Please design the pan that catches spills under the tanks of a cleaning line. It is welded into a rectangular opening between base tubes, 1,300 mm wide and 1,770 mm from front to rear. The tubes are 100 mm high.

Take the front tube's rear face, the middle of the width and the tube tops as datum. The pan's front edge lies level with the tube tops, and the pan is set falling 0.5 degrees to the rear. A hose elbow of 14 mm bore is welded underneath, 350 mm right of the middle and 1,730 mm back. A leak switch hangs 450 mm right and 1,735 mm back, with its tip 70 mm below the tube tops; it should sit a few millimetres above the pan.

The liquid is warm alkaline wash water. The pan must hold 100 litres while the pumps are being shut off. We need 16 a year.

The opening sets the plan: 1,298 x 1,768 mm. A pan of 1,300 x 1,769.5 mm would leave no room for fitting: the width would fill the opening, and once the pan is tilted its 60 mm sides lean 0.5 mm to the rear, which would use up the half millimetre there. The smaller plan gives 1 mm at each side and 1.5 mm lengthwise, which the weld closes, and costs under half a litre.

With 60 mm sides and the 0.5 degree fall, the rear edge is the lowest lip. Liquid then stands about 58 mm deep at the rear and 43 mm at the front. Over 2.28 m² that is some 115 litres, against the 100 asked. The floor also comes to 3 mm below the switch's tip, so a shallow puddle trips it.

The pan is laser-cut from 2 mm stainless 304, which stands the wash water, and folded up on four sides. The flanges meet corner to corner and are TIG welded, which also closes the bend reliefs; an open corner would leak.

The only hole is the 14 mm outlet, 40 mm from the rear edge at the low end. The fall comes from the way the pan is set, so the blank stays rectangular and all sides have one height.

The model, in FreeCAD:

```python
"""Leak pan, drawn level. Its rear flange is at y = 0, with the front toward -y, and its underside is at z = 0."""

import math

import FreeCAD as App
import Part
from FreeCAD import Vector


def row(count, pitch, middle=0):
    """Evenly spaced places about a middle."""
    return [middle + (i - (count - 1) / 2) * pitch for i in range(count)]


BEND_RADIUS = {1.5: 2.5, 2: 2.5, 3: 4}  # inside radius for each sheet thickness
CORNER_GAP = 0.5  # between the bends of a tray
Z = Vector(0, 0, 1)
BASE = 100
POST = 60
BAY = 1360
MID_MODULE = 2 * BAY + 3 * POST
PAN_Y = 1870
PAN_H = 60
PAN_OUTLET = (350, -40)
PAN_ROOM = (1, 2)  # for fitting: at each side, and lengthwise, where the tilted sides take up 0.5 of it


def fold(u0, u1, depth, t, w0, w1):
    """Sheet t thick with a flange up at u0 and at u1 along x, with the brake's radius at each corner, from w0 to w1 along y."""
    inside = BEND_RADIUS[t]
    outside = inside + t

    def line(a, b):
        return Part.LineSegment(Vector(a[0], w0, a[1]), Vector(b[0], w0, b[1])).toShape()

    def bend(u, side, radius):
        """Quarter circle from the flange to the floor, about a centre at u; side is -1 at the left and 1 at the right."""
        k = radius * math.sqrt(0.5)
        return Part.Arc(
            Vector(u + side * radius, w0, outside),
            Vector(u + side * k, w0, outside - k),
            Vector(u, w0, outside - radius),
        ).toShape()

    left, right = u0 + outside, u1 - outside
    edges = [
        line((u0, depth), (u0, outside)),
        bend(left, -1, outside),
        line((left, 0), (right, 0)),
        bend(right, 1, outside),
        line((u1, outside), (u1, depth)),
        line((u1, depth), (u1 - t, depth)),
        line((u1 - t, depth), (u1 - t, outside)),
        bend(right, 1, inside),
        line((right, t), (left, t)),
        bend(left, -1, inside),
        line((u0 + t, outside), (u0 + t, depth)),
        line((u0 + t, depth), (u0, depth)),
    ]
    section = Part.Face(Part.Wire(edges))
    return section.extrude(Vector(0, w1 - w0, 0))


def tray(u0, u1, v0, v1, t, depth):
    """A folded tray with its outer face at z = 0 and its flanges above it, from u0 to u1 along x and v0 to v1 along y.

    It holds liquid: its flanges meet corner to corner and are TIG welded, which also fills the bend reliefs.
    """
    gap = BEND_RADIUS[t] + t + CORNER_GAP
    sides = fold(u0, u1, depth, t, v0 + gap, v1 - gap)
    ends = fold(v0, v1, depth, t, gap - u1, -u0 - gap).rotated(Vector(0, 0, 0), Z, 90)
    welds = []
    for u, across_u in ((u0, 1), (u1, -1)):
        for v, across_v in ((v0, 1), (v1, -1)):
            for a, b, c, d in ((0, t, t + CORNER_GAP, gap), (t + CORNER_GAP, gap, 0, t)):
                corner = Vector(min(u + across_u * a, u + across_u * b), min(v + across_v * c, v + across_v * d), gap + t)
                welds.append(Part.makeBox(b - a, d - c, depth - gap - t, corner))
    return sides.multiFuse([ends] + welds).removeSplitter()


MID_CROSSES = row(3, (MID_MODULE - BASE) / 2)

half = (MID_CROSSES[2] - BASE) / 2 - PAN_ROOM[0]
pan = tray(-half, half, -(PAN_Y - BASE - PAN_ROOM[1]), 0, 2, PAN_H)
pan = pan.cut(Part.makeCylinder(14 / 2, 2, Vector(*PAN_OUTLET, 0), Z))

result = pan
Part.show(result)
```
